In a robot's scissor lift, an actuator pushes a crossbar that spans two opposite arms and so opens the scissor. Design that arm. One stands on each side, inner faces toward each other.

Datum: the middle pivot, x along the arm.
- Pivots at x -185, 0 and 185 on the centre line. Each has a flanged bush, 10 outside, 5 long under its flange.
- Crossbar bush: 8 outside, 3 long under its 12 mm flange, at x 109, 7 mm above the centre line. It enters from the inner face. The outer face stays closed there.
- The crossbar's journal reaches up to 3.3 mm past the inner face.
- Push on each arm: 900 N at most. In-plane bending at the crossbar, all loads included: 16 N m.
- When folded, the next arms' edges lie 18 mm above and below the centre line.
- Outdoors, uncovered. 50 a year.

The arm is a flat link with accurate bores, so it is laser-cut from 5 mm 6061-T6. It is 28 mm wide with round ends, which leaves 4 mm to the next arm when folded.

The crossbar's seat is blind: 8 mm across and 3.5 deep. That clears the 3 mm bush and the 3.3 mm journal, and leaves 1.5 mm of metal closing the outer face. A 1 mm chamfer round its mouth clears the bend under the bush's flange.

Through the seat the section modulus falls from 650 to about 460 mm³, so 16 N m gives 35 MPa, against a yield of about 240.

Left and right arms would be mirror images. A second seat at x -109 makes one piece fit both sides, for one more bore. The pivot seats are reamed in a jig to keep the pitch, and the blind seats are bored on the mill. The metal is left bare, since 6061 holds up outdoors.

CAD program (FreeCAD, mm):

```python
"""Drive arm. Its inner face has a seat for the crossbar's bush toward each end, so that it fits either side."""

import FreeCAD as App
import Part
from FreeCAD import Vector

BUSH_FLANGE = 1
ARM_L = 370
ARM_W = 28
ARM_T = 5
ARM_BUSH = (8, 10, 6, 15)  # flanged plastic bush: bore, outside, length, flange
CROSSBAR_AT = (109, 7)
CROSSBAR_BUSH, CROSSBAR_SEAT = (6, 8, 4, 12), 3.5  # flanged steel-backed PTFE bush, and the depth of its blind seat
SIDES = (-1, 1)


def bore(shape, places, diameter, depth):
    """Cuts holes along -z of each place."""
    return shape.cut([Part.makeCylinder(diameter / 2, depth, place, Vector(0, 0, -1)) for place in places])


def flat_arm():
    """A flat arm, centred on z = 0, with the seats of its three pivot bushes."""
    x, r, z = ARM_L / 2, ARM_W / 2, -ARM_T / 2
    outline = Part.Wire([
        Part.LineSegment(Vector(-x, -r, z), Vector(x, -r, z)).toShape(),
        Part.Arc(Vector(x, -r, z), Vector(x + r, 0, z), Vector(x, r, z)).toShape(),
        Part.LineSegment(Vector(x, r, z), Vector(-x, r, z)).toShape(),
        Part.Arc(Vector(-x, r, z), Vector(-x - r, 0, z), Vector(-x, -r, z)).toShape(),
    ])
    arm = Part.Face(outline).extrude(Vector(0, 0, ARM_T))
    return bore(arm, [Vector(i * x, 0, ARM_T / 2) for i in (-1, 0, 1)], ARM_BUSH[1], ARM_T)


arm = flat_arm()
seats = [Vector(e * CROSSBAR_AT[0], CROSSBAR_AT[1], ARM_T / 2) for e in SIDES]
arm = bore(arm, seats, CROSSBAR_BUSH[1], CROSSBAR_SEAT)
rims = [
    e for e in arm.Edges
    if isinstance(e.Curve, Part.Circle)
    and abs(e.Curve.Radius - CROSSBAR_BUSH[1] / 2) < 1e-6
    and abs(e.CenterOfMass.z - ARM_T / 2) < 1e-6
]
arm = arm.makeChamfer(BUSH_FLANGE, rims)  # clears the bend of the bush's flange

result = arm
Part.show(result)
```
